We need 1,000 parts a year that keep a robot's battery from jumping upward when the robot rides in a van. The 4.3 kg pack is 70 mm wide (x) and 190 mm long (y), sits in an opening 194 mm long in a steel base plate, and is carried from below; measured from the pack's centre and the plate's top face, its top lies 90 mm up, and the plate has M5 threads at x = ±10, y = ±113 mm. A 4 mm foam pad on top of the pack must end up squeezed to 3 mm, jolts reach 3 g (127 N upward), the battery's cables leave its top at x = ±28 mm, and an electronics tray begins 110 mm above the plate.

A hat section reaches over the pack and stands on the plate at both ends. Its top's underside is 93 mm up, which leaves the pad its 3 mm. The walls are 196 mm apart inside, so they clear the pack by 3 mm at each end and come down just outside the opening.

The strap is 40 mm wide and passes between the cables. Taken as a simple beam, its top sees 127 × 196 / 8 / (40 × 2² / 6) = 117 MPa in 2 mm sheet. DC01 can yield from about 140 MPa, and 1.5 mm sheet would reach 207 MPa.

It is laser-cut and bent four times, feet first. The distance between the feet's holes runs across all four bends, so the holes are 6.3 mm for M5 screws.

The part in CadQuery (millimetres):

```python
"""Battery strap."""

import cadquery as cq

SHEET = 2
PLATE = 5
WIDE = {4: 5, 5: 6.3}  # screw holes across bends and welds
SHELL_Z = 100
PLATE_TOP = SHELL_Z + PLATE
BAY_Y = 100
HAT_FOOT = 23
BOLT_Y = 113
BATTERY = (70, 190, 150)
WELL_H = 60
FOAM_FITTED = 3
STRAP_W = 40
STRAP_BOLT_X = 10
BATTERY_Z = SHELL_Z - WELL_H + SHEET + FOAM_FITTED
BATTERY_TOP = BATTERY_Z + BATTERY[2]


def hat(height, t, width):
    """A hat section over the battery's opening, with its feet on z = 0, the plate's top face."""
    wall, toe = BAY_Y - t, BAY_Y + HAT_FOOT
    inner = [(-toe, 0), (-wall, 0), (-wall, height - t), (wall, height - t), (wall, 0), (toe, 0)]
    outer = [(toe, t), (BAY_Y, t), (BAY_Y, height), (-BAY_Y, height), (-BAY_Y, t), (-toe, t)]

    def at_bend(edge):
        return abs(edge.Center().y) < BAY_Y + t / 2

    def inside(edge):
        return t / 2 < edge.Center().z < height - t / 2

    return (
        cq.Workplane("YZ")
        .polyline(inner + outer)
        .close()
        .extrude(width / 2, both=True)
        # inside radius t, outside radius 2 t
        .edges("|X")
        .filter(lambda e: at_bend(e) and inside(e))
        .fillet(t)
        .edges("|X")
        .filter(lambda e: at_bend(e) and not inside(e))
        .fillet(2 * t)
    )


strap_bolts = (
    cq.Workplane("XY")
    .rarray(2 * STRAP_BOLT_X, 2 * BOLT_Y, 2, 2)
    .circle(WIDE[5] / 2)
    .extrude(SHEET)
)

strap = hat(BATTERY_TOP + FOAM_FITTED + SHEET - PLATE_TOP, SHEET, STRAP_W).cut(strap_bolts)

result = strap
```
